Something has to keep the wheels of a pool cleaner on their fixed, hollow axles. Distances run outward from the face of a screw boss deep inside the axle; mm.

- Boss: 7.9 across, with a pilot hole for one 4.2 tapping screw.
- Hollow of the axle: about 18 across, open at 18.3.
- A slot about 4 wide crosses the axle's end, 12 deep. Beyond radius 10.4 other keys fill it.
- Wheel hub, of acetal: ends at 18.0, as a ring from 29.4 to 35.4 across. It turns both ways at 30 rpm and must keep a little end play.
- A wheel cap closes the space at 24.
- Worst pull: the full machine, 23.5 kg, dragged sideways over a deck, about 60 N outward on each wheel, at the ground, 71 below the axle.
- Turning of the wheel must never loosen the screw.
- Wet, sandy, chlorinated; four per machine, 200,000 a year.

The screw boss lies 18 mm down the axle, so the disc is a flange with a cup that reaches down to it. The screw's head sits on the cup's 2.5 mm floor, well below the cap.

The flange is 38 mm across and covers the hub's whole ring. It starts at 18.3, which leaves the hub 0.3 mm of room on this side. The 60 N act at the ground, so the wheel tilts in its play and presses on the flange with the lowest edge of its hub. From the cup's wall, radius 7.5, that is a lever of 10.2 mm, or 612 N mm. About half of the wall's round carries it, a section of 23.6 × 2.5² / 6 = 24.6 mm³, which makes about 25 MPa. Acetal, which yields at about 65 MPa, would stand that, but the hub is acetal too, and acetal wears fast on itself. So the disc must be moulded of PBT instead: it runs well on acetal, yields at about 55 MPa and hardly swells.

Two keys on the cup, 3.6 mm wide, drop 8 mm into the axle's slot and end at radius 10.3. They take the wheel's friction, so it can't reach the screw. The disc is injection moulded, and the core that hollows the cup keeps its walls near 2.5 mm.

The model, in CadQuery:

```python
"""Axle disc. Keeps the wheel on; z = 0 lies on the axle's screw boss."""

import math
import cadquery as cq

DRAFT = 0.6
HUB_END = 190
AXLE_SCREW_X = 172


def lean(height, degrees=DRAFT):
    return abs(height) * math.tan(math.radians(degrees))


def slab(xs, ys, zs, draft=DRAFT):
    """A rib, pad or pocket: xs by ys at the first z, drawn in toward the second."""
    (x0, x1), (y0, y1), (z0, z1) = xs, ys, zs
    inset = lean(z1 - z0, draft)
    return (
        cq.Workplane("XY", origin=((x0 + x1) / 2, (y0 + y1) / 2, z0))
        .rect(x1 - x0, y1 - y0)
        .workplane(offset=z1 - z0)
        .rect(x1 - x0 - 2 * inset, y1 - y0 - 2 * inset)
        .loft(ruled=True)
    )


top = HUB_END + 0.3 - AXLE_SCREW_X
disc = (
    cq.Workplane("XZ")
    .polyline([(2.3, 0), (7.2, 0), (7.5, top), (19, top), (18.9, top + 2.5), (5.2, top + 2.5), (4.9, 2.5), (2.3, 2.5)])
    .close()
    .revolve(360, (0, 0), (0, 1))
)
rib = slab((6.5, 10.3), (-1.8, 1.8), (top, top - 8))
disc = disc.union(rib).union(rib.rotate((0, 0, 0), (0, 0, 1), 180))

result = disc
```
